What the sitter touches and sees of an armchair's seat is this cover, drawn over a foam cushion and the wooden box below it. From the box's lower front edge, the box is 415 mm long, 478 mm wide and 90 mm high with rails 25 mm thick, and 2 mm of webbing and nonwoven lie on top of it; the cushion rises to 149 mm, runs down over the box's front, where it is 12 mm thick at the foot and overhangs by about 30 mm higher up, and leaves a bare ledge 17 mm wide along the rear top edge, behind which nothing shows. The arms are clamped against the box's sides by M8 bolts 125 and 270 mm back and 40 mm up. It must feel soft and stand daily sitting in homes and reception rooms, for 2,000 chairs a year.

The cover has to be soft, wear well and hide its own edges. I use polyester suede of 220 g/m2, about 1 mm thick, cut flat and eased over the cushion. Easing alone can't take it round the two front corners, so it is sewn there, with a seam down the front edge of each side and 10 mm of cloth turned in. The two rear corners are only about 50 mm high and hidden by the arms and the chair's back, so there the spare cloth is folded in and stapled down with the rear edge. The program draws the cover without these seams and folds.

It covers the top, the front and both sides, and turns 25 mm under the box there. That is the rails' full thickness, so the staples go into solid wood out of sight. At the rear it follows the cushion down to the ledge and is stapled on it; the box's rear face is left bare, which saves cloth.

The sides are trapped between box and arms. Two 10 mm holes in each side let the M8 bolts through without catching and twisting the cloth.

CAD program (FreeCAD, mm):

```python
"""Seat cover. The origin lies on the box's underside, midway across and 270 mm behind its front edge; x runs to the rear and z up."""

import math

import FreeCAD as App
import Part
from FreeCAD import Vector

HALF = 239  # half width of the seat box and the back frame
RAKE = 16
FRONT_RAKE = 11  # lean of the fronts of arms and seat
CLOTH = 1  # one thickness for suede, webbing and nonwoven
WRAP = 25  # how far a cover turns round the frame
RAIL_H, FRONT_X, REAR_X = 90, -270, 145
T_NUT_D = 10
SEAT_H, SEAT_CROWN, SEAT_LIP, SEAT_LEDGE = 141, 8, 12, 17
SEAT_NOSE_R, SEAT_TAIL_R, SEAT_HEEL_R = 35, 20, 6
ARM_BOLT_X = (-145, 0)
ARM_BOLT_Z = 40


def tan(degrees):
    return math.tan(math.radians(degrees))


PAD_Z = RAIL_H + 2 * CLOTH


def bolt_pins():
    # Rods that cut the holes for the arm bolts
    reach = HALF + WRAP
    return Part.makeCompound([
        Part.makeCylinder(T_NUT_D / 2, 2 * reach, Vector(x, -reach, ARM_BOLT_Z), Vector(0, 1, 0))
        for x in ARM_BOLT_X
    ])


def seat_body(skin=0):
    """The padded seat box, drawn from the side."""
    front, top = FRONT_X - SEAT_LIP - skin, SEAT_H + skin
    heel = (REAR_X - SEAT_LEDGE + skin * tan(45 + RAKE / 2), PAD_Z + skin)
    nose, tail = (front - top * tan(FRONT_RAKE), top), (heel[0] + (SEAT_H - PAD_Z) * tan(RAKE), top)
    crown = ((nose[0] + tail[0]) / 2, top + SEAT_CROWN)

    def point(x, z):
        return Vector(x, -(HALF + skin), z)

    sides = Part.makePolygon([
        point(*nose),
        point(front, -skin),
        point(REAR_X, -skin),
        point(REAR_X, PAD_Z + skin),
        point(*heel),
        point(*tail),
    ])
    arc = Part.Arc(point(*tail), point(*crown), point(*nose)).toShape()
    profile = Part.Wire(sides.Edges + [arc])
    seat = Part.Face(profile).extrude(Vector(0, 2 * (HALF + skin), 0))
    for (x, z), radius in ((nose, SEAT_NOSE_R + skin), (tail, SEAT_TAIL_R + skin), (heel, SEAT_HEEL_R - skin)):
        corner = Vector(x, 0, z)
        edge = min(seat.Edges, key=lambda e: e.CenterOfMass.distanceToPoint(corner))
        seat = seat.makeFillet(radius, [edge])
    return seat


def rectangle(length, width, center):
    x, y = length / 2, width / 2
    corners = [Vector(-x, -y, 0), Vector(x, -y, 0), Vector(x, y, 0), Vector(-x, y, 0)]
    return Part.makePolygon([center + c for c in corners + corners[:1]])


def seat_mouth():
    """The opening that a cover leaves on the frame, inside its stapled edges."""
    length, width = REAR_X - FRONT_X, 2 * (HALF - WRAP)
    depth = 2 * CLOTH
    inset = 2 * depth * tan(50)
    x = (FRONT_X + REAR_X) / 2 + WRAP
    lower = rectangle(length - inset, width - inset, Vector(x, 0, -depth))
    upper = rectangle(length, width, Vector(x, 0, 0))
    return Part.makeLoft([lower, upper], True, True)


result = seat_body(CLOTH).cut(seat_body()).cut(seat_mouth()).cut(bolt_pins())
Part.show(result)
```
